When a 100 A, 690 V switch opens under load, an arc follows the tips of its moving blades, and three of these parts in each gap must draw it outward, split it and cool it. The blade pair swings about the rotor axis out to 27 mm radius, is 7.7 mm thick over both blades, and passes through the parts without touching. Each part is pressed into a housing slot that runs from 24.04 to 31.46 mm radius, is 1 mm wide, and has its floor 8.3 mm to one side of the pair's middle plane; a rib 8.5 mm to the other side keeps it in. Neighbours stand 7 degrees apart. The switch makes 2,000 operations, and 540,000 parts are needed a year.

Steel is magnetic, so a notched plate pulls the arc toward the closed end of its notch, away from the blades. That settles the material, and a flat blank of 1 mm DC01 fits the slot without any forming. It is nickel-plated against rust.

The plate is 7.5 x 16.6 mm. Its length is 0.08 mm more than the slot's, which makes the press fit. The notch is 10.7 mm wide, 1.5 mm clear of the blades on each side. Its floor slopes to a point 29.2 mm from the rotor axis, and at the blades' outer faces it is still about 1 mm beyond their tips.

Behind the point 2.3 mm of steel joins the two legs, which are 2.95 mm wide. Both are well over the sheet's thickness, so they punch cleanly. The two legs are alike, so either can go into the slot. At 24 mm radius, 7 degrees leaves 1.9 mm of air between plates.

The model, in CadQuery:

```python
"""Arc plate."""

import cadquery as cq

WALL, PLAY = 2, 0.2
POLE_W = 35
SIDE = POLE_W / 2
FLOOR = SIDE - WALL
CONTACT_Z = 7  # the upper and lower contacts lie on either side of the middle
ARC_T = 1
ARC_R = (24, 28.2, 31.5)
ARC_NOTCH = 10.7


def both_halves(points):
    """Closes the upper half of an outline with its mirror image."""
    return points + [(x, -y) for x, y in reversed(points) if y]


ARC_HALF = FLOOR - PLAY - CONTACT_Z
ARC_PLATE = both_halves([
    (ARC_R[2], ARC_HALF),
    (ARC_R[0], ARC_HALF),
    (ARC_R[0], ARC_NOTCH / 2),
    (ARC_R[1] - 0.5, ARC_NOTCH / 2),
    (ARC_R[1] + 1, 0),
])

plate = (
    cq.Workplane("XY")
    .workplane(offset=-ARC_T / 2)
    .polyline(ARC_PLATE)
    .close()
    .extrude(ARC_T)
)
plate = plate.edges("|Z").edges("not(<X or >X)").fillet(1)
plate = plate.edges("|Z").edges("<X or >X").fillet(0.5)

result = plate
```
